It carries the right hip drive of a walking exoskeleton on the pelvis arm. 25 a year, indoors.

Datum: hip axis; X along the drive, Y square to it, depth inboard from the drive's middle plane.
- Drive frame: face at depth 20; M6 threads at (70, -12), (70, 4), (127, 2); 5 mm dowels, 6 proud, at (109, -4), (127.5, 45.5).
- Pelvis arm: flat face 147.7 from the axis, its normal 52 degrees from X toward Y. Two M8 screws enter at (133.5, 83.1) and (108.3, 102.8), depth 32.4, tightened to 40 N m; the joint is a friction clamp.
- A moving pin, 8 mm in diameter, reaches depth 20.2; its centre runs along Y 35, X 30 to 108.
- Covers need M3 threads at (88, 7) and (117, 3), depth 29.5; a cable clip needs M4 at (115.5, 86.1), outer side.
- Loads: 125 N m about the fore-and-aft axis, which lies 52 degrees from X, and 100 N m about the hip axis.
- Depth limit 50.

Two flat joints at an angle to each other have to share 125 N m, so I mill the bracket from one piece of 7075-T6.

On the frame it is a plate 76 mm wide and 9.5 mm thick. Of the 125 N m, 77 bends this section and 98 twists it: 77,000 / (76 x 9.5² / 6) = 67 MPa in bending and about 47 MPa in shear, some 105 MPa together.

The M8 screws need metal all round them. Between Y 20 and 60 the plate therefore ramps up to 24.8 mm, with 20 mm blends, and forms a lug with a 54 mm long face. The threads are 17.7 mm deep.

Two dowel holes fix the position, and three M6 screws hold the plate. Their heads are sunk 6.2 mm, which leaves only 3.3 mm under them. That is the weak spot, with an estimated 165 MPa beside the screws, still to be tested.

A groove 0.8 mm deep in the underside clears the moving pin by 0.6 mm.

CAD program (CadQuery, mm):

```python
"""Hip bracket right.

The origin is on the hip axis, in the drive's middle plane. The left bracket is drawn first, with depth along +Z;
the right one is its reflection, so its depth runs along -Z.
"""

import math
import cadquery as cq

HIP_SLOPE = 52  # from X to the normal of the pelvis arm's face, toward Y
CRANK = 42
ROD = 75.5
SCREW_Y = 35
REAR_STOP = 38.5
FRAME_HALF = 20
SEAT = 30
BRACKET_SCREWS, BRACKET_DOWELS = ((70, -12), (70, 4), (127, 2)), ((109, -4), (127.5, 45.5))
NOSE_SCREWS, TAIL_SCREW = ((42, -8), (88, 7)), (117, 3)
FLANGE_Z = (22, 28.5)
HIP_CLIP = (139, -38)
LINK_THICK = 18.8
DOWEL_HOLE = 5.02
LINK_Z = FLANGE_Z[0] + 1 + LINK_THICK / 2  # depth of the M8 screws
PLATE_Y, PLATE_THICK = 141.2, 6.35  # behind the hip axis
PIVOT_Y = 54
LOCK_Y = 22
ARM_FACE = PLATE_Y + PLATE_THICK + 0.15
LUG, LUG_TOP, LUG_BOTTOM, LUG_HALF, BRACKET_THICK = 17.7, 66, 12, 12.4, 9.5
BRACKET_PLATE = ((58, 30, 20), (58, -21.5, 8), (134, -9, 8), (134, 56, 20))  # in the drive's X and Y
BRACKET_RAMP, BRACKET_BLEND = (20, 60), 20  # along the drive's Y, the plate thickens to the whole lug
BRACKET_RELIEF = (17, 0.8)  # width and depth of the groove in its underside, for the end of the moving pin
PITCH = {2: 0.4, 3: 0.5, 4: 0.7, 5: 0.8, 6: 1, 8: 1.25}
CLEAR = {3: 3.4, 4: 4.5, 5: 5.5, 6: 6.6, 8: 9}
COUNTERBORE = {3: 6, 4: 8, 5: 9.5, 6: 11}


def polar(r, angle):
    return r * math.cos(math.radians(angle)), r * math.sin(math.radians(angle))


def swung(points, angle):
    """The corners turned about the origin."""
    c, s = polar(1, angle)
    return [(c * x - s * y, s * x + c * y, *r) for x, y, *r in points]


def prism(points, start, end, plane="XY"):
    """Extrudes the corners from start to end along the plane's normal; a third number rounds its corner."""
    base = cq.Workplane(plane).workplane(offset=start)
    body = base.polyline([p[:2] for p in points]).close().extrude(end - start)
    for x, y, *r in points:
        if r:
            middle = base.plane.toWorldCoords((x, y, (end - start) / 2)).toTuple()
            body = body.edges(cq.selectors.NearestToPointSelector(middle)).fillet(r[0])
    return body


def turned(places, profile):
    """A round tool along the plane's normal at each place, from its (radius, depth) corners."""
    tool = cq.Workplane("XZ").polyline(profile).close().revolve(360, (0, 0, 0), (0, 1, 0)).val()
    return places.eachpoint(lambda at: tool.moved(at), True)


def drilled(places, d, depth):
    tip = depth + d / 2 * math.tan(math.radians(31))
    return turned(places, [(0, 0), (d / 2, 0), (d / 2, depth), (0, tip)])


def tapped(places, d, depth):
    """A blind thread, and its core hole three pitches deeper."""
    core, end = (d - PITCH[d]) / 2, depth + 3 * PITCH[d]
    tip = end + core * math.tan(math.radians(31))
    return turned(places, [(0, 0), (d / 2, 0), (d / 2, depth), (core, depth), (core, end), (0, tip)])


def nut_x(crank_angle):
    x, y = polar(CRANK, crank_angle)
    return x + math.sqrt(ROD ** 2 - (SCREW_Y - y) ** 2)


def make_hip_bracket_left():
    """It lies in its drive's axes; the lug's face stands square to the pelvis."""
    lug = swung([(ARM_FACE, -LUG_TOP, 3), (ARM_FACE, -LUG_BOTTOM, 3), (ARM_FACE - LUG, -LUG_BOTTOM, 10)], HIP_SLOPE)
    top, crest, (foot, brow) = FRAME_HALF + BRACKET_THICK, LINK_Z + LUG_HALF, BRACKET_RAMP
    ramp = [
        (-SEAT, top),
        (foot, top, BRACKET_BLEND),
        (brow, crest, BRACKET_BLEND),
        (2 * brow, crest),
        (2 * brow, crest + 1),
        (-SEAT, crest + 1),
    ]
    travel, (width, depth) = nut_x(REAR_STOP), BRACKET_RELIEF
    relief = (
        cq.Workplane("XY", origin=(travel / 2, SCREW_Y, FRAME_HALF))
        .slot2D(travel + width, width)
        .extrude(depth)
    )
    bracket = (
        prism([*BRACKET_PLATE, *lug], FRAME_HALF, crest)
        .cut(prism(ramp, 0, ARM_FACE, "YZ"))
        .cut(relief)
        .copyWorkplane(cq.Workplane("XY", origin=(0, 0, top)))
        .pushPoints(BRACKET_SCREWS)
        .cboreHole(CLEAR[6], COUNTERBORE[6], 6.2)
        .pushPoints([NOSE_SCREWS[1], TAIL_SCREW])
        .hole(3)
    )

    underside = cq.Workplane("XY", origin=(0, 0, FRAME_HALF))
    c, s = polar(1, HIP_SLOPE)
    lug_face = cq.Workplane(
        cq.Plane(origin=(ARM_FACE * c, ARM_FACE * s, LINK_Z), xDir=(-s, c, 0), normal=(-c, -s, 0))
    )
    return (
        bracket
        .cut(drilled(underside.pushPoints(BRACKET_DOWELS), DOWEL_HOLE, 7))
        .cut(tapped(underside.pushPoints(swung([HIP_CLIP], HIP_SLOPE)), 4, 6.8))
        .cut(tapped(lug_face.pushPoints([(-PIVOT_Y, 0), (-LOCK_Y, 0)]), 8, LUG))
    )


result = make_hip_bracket_left().mirror("XY", (0, 0, 0))
```
